A kit-built toy robot rolls on identical wheels, seen from both sides. Design the wheel without its tyre and its soft centre.

Datum: the wheel's axis and mid-plane.
- Tyre: soft, 11.4 mm wide, moulded with a 22.5 mm inside radius and meant to stretch 0.5 mm. A groove in its middle takes a bead 2 mm wide and 0.6 mm high.
- Soft centre: 7.4 mm in diameter and 12.8 mm long, with a groove 0.35 mm deep round its middle, 1.3 mm wide at its floor and with sides at 45 degrees, and four keys, 1.4 mm wide and 0.6 mm high, on one half.
- Load up to 1.6 N standing, 30 mN m when held still, and 30 N along the axle when pushed on.
- It should look like a light, open, spoked wheel.
- Coloured right through; children handle it.
- 150,000 a year.

At 150,000 a year in solid colour this is an ABS moulding, and I shape it so that two plain mould halves part at the mid-plane. The tyre's bead sits exactly there, as does the small ring in the bore that holds the soft centre, so neither needs a slide.

The rim has a 23 mm radius and is 11.8 mm wide, 0.2 mm beyond the tyre on each side. Its wall grows with the draft from 1.6 mm near the edges to 1.9 mm in the middle, is stepped down to 1.15 mm at the edges, and is stiffened by an inner ring 2.8 mm wide.

Six spokes carry the load. The hardest job is the 30 N thumb push at the hub, which bends them sideways, so they grow from 1.8 mm deep at the ring to 3.4 mm at the hub. Rounded webs blend them into the ring.

The hub is 11.2 mm across. That leaves 1.9 mm of wall round the soft centre and about 1.2 mm outside its keyways, and a band thickens it in the middle.

The model, in build123d:

```python
"""Wheel."""

from build123d import *

BARB_H, BARB_L = 0.35, 1.3  # the ring that locks the insert, the soft centre, in its bore
KEYS, KEY_W, KEY_H = 4, 1.4, 0.6  # keys on the insert, and so the keyways here
DRAFT = 1
RIM_R, RIM_W, RIM_WALL = 23, 11.8, 1.5
RIM_DRAFT = 0.15
RIM_STEP, RIM_STEP_L = 0.35, 1.1  # inside each edge
BEAD_H, BEAD_W = 0.6, 2  # keeps the tyre on
RING_R, RING_W = 19.4, 2.8
SPOKES, SPOKE_W, SPOKE_T, SPOKE_ROOT_T = 6, 3.8, 1.8, 3.4
BLEND_R, BLEND_T = 1.8, 1.1  # between spokes and ring
HUB_D, HUB_L, HUB_BAND_D, HUB_BAND_W = 11.2, 12.8, 13.6, 4.2
INSERT_D, BORE_TAPER = 7.4, 0.07


def block(x0, x1, y0, y1, z0, z1, draft=DRAFT):
    """A moulded block that has its full size at z0 and narrows toward z1."""
    with BuildPart() as part:
        with BuildSketch(Plane.XY.offset(z0)):
            with Locations(((x0 + x1) / 2, (y0 + y1) / 2)):
                Rectangle(abs(x1 - x0), abs(y1 - y0))
        extrude(amount=z1 - z0, taper=draft)
    return part.part


def turned(*points):
    """The half section (radius, height) of a round body."""
    with BuildSketch(Plane.XZ) as section:
        with BuildLine():
            Polyline(*points, close=True)
        make_face()
    return section.sketch


def both_sides(half):
    return half + [(r, -z) for r, z in reversed(half) if z]


def hub_waist():
    """The ring in the middle of a wheel's bore, which the insert's groove snaps on."""
    r = INSERT_D / 2 - BORE_TAPER
    return [(r - BARB_H, 0), (r - BARB_H, BARB_L / 2), (r, BARB_L / 2 + BARB_H)]


def rim_seat(less=0.0):
    """The rim's outside, from its bead to its edge."""
    r = RIM_R - less
    return [(r + RIM_DRAFT + BEAD_H, 0), (r + RIM_DRAFT + BEAD_H - 0.05, BEAD_W / 2 - 0.4), (r + RIM_DRAFT, BEAD_W / 2), (r, RIM_W / 2)]


inside, hub, band = RIM_R - RIM_WALL, HUB_D / 2, HUB_BAND_D / 2
with BuildPart() as part:
    step = [(inside + RIM_STEP, RIM_W / 2), (inside + RIM_STEP - 0.05, RIM_W / 2 - RIM_STEP_L), (inside - 0.05, RIM_W / 2 - RIM_STEP_L)]
    revolve(turned(*both_sides(rim_seat() + step + [(inside - 0.3, RING_W / 2), (RING_R + 0.1, RING_W / 2), (RING_R, 0)])), Axis.Z)
    revolve(turned(*both_sides([(band, 0), (band - 0.1, HUB_BAND_W / 2), (hub + 0.1, HUB_BAND_W / 2), (hub, HUB_L / 2), (0, HUB_L / 2)])), Axis.Z)
    rounds = part.edges().filter_by(GeomType.CIRCLE)
    fillet([e for e in rounds if abs(e.center().Z) > RIM_W / 2 - 0.1 or abs(e.radius - RING_R - 0.1) < 0.01 or abs(e.radius - band + 0.1) < 0.01], 0.45)
    with BuildPart(mode=Mode.PRIVATE) as spoke:
        for r, deep in ((hub, SPOKE_ROOT_T), (RING_R + 1, SPOKE_T)):
            with BuildSketch(Plane.YZ.offset(r)):
                with BuildLine():
                    Polyline(*both_sides([(SPOKE_W / 2, 0), (SPOKE_W / 2 - 0.1, deep / 2 - 0.5), (SPOKE_W / 2 - 0.7, deep / 2),
                                          (0.7 - SPOKE_W / 2, deep / 2), (0.1 - SPOKE_W / 2, deep / 2 - 0.5), (-SPOKE_W / 2, 0)]), close=True)
                make_face()
        loft(ruled=True)
    with PolarLocations(0, SPOKES):
        add(spoke.part)
    with BuildSketch() as blends:
        Circle(RING_R + 0.6)
        Circle(RING_R + 0.2, mode=Mode.SUBTRACT)
        with PolarLocations(0, SPOKES // 2, angular_range=180):
            Rectangle(2 * RING_R + 0.8, SPOKE_W - 0.5)
        fillet([v for v in blends.vertices() if abs(Vector(v).length - RING_R - 0.2) < 0.01 and abs(v.Y) > 0.01], BLEND_R)
    extrude(amount=BLEND_T / 2, both=True)
    revolve(turned(*both_sides(hub_waist() + [(INSERT_D / 2, HUB_L / 2), (0, HUB_L / 2)])), Axis.Z, mode=Mode.SUBTRACT)
    with PolarLocations(INSERT_D / 2, KEYS):
        add(block(-KEY_H, KEY_H, -KEY_W / 2, KEY_W / 2, 0, -HUB_L / 2, -0.6), mode=Mode.SUBTRACT)

result = part.part
```
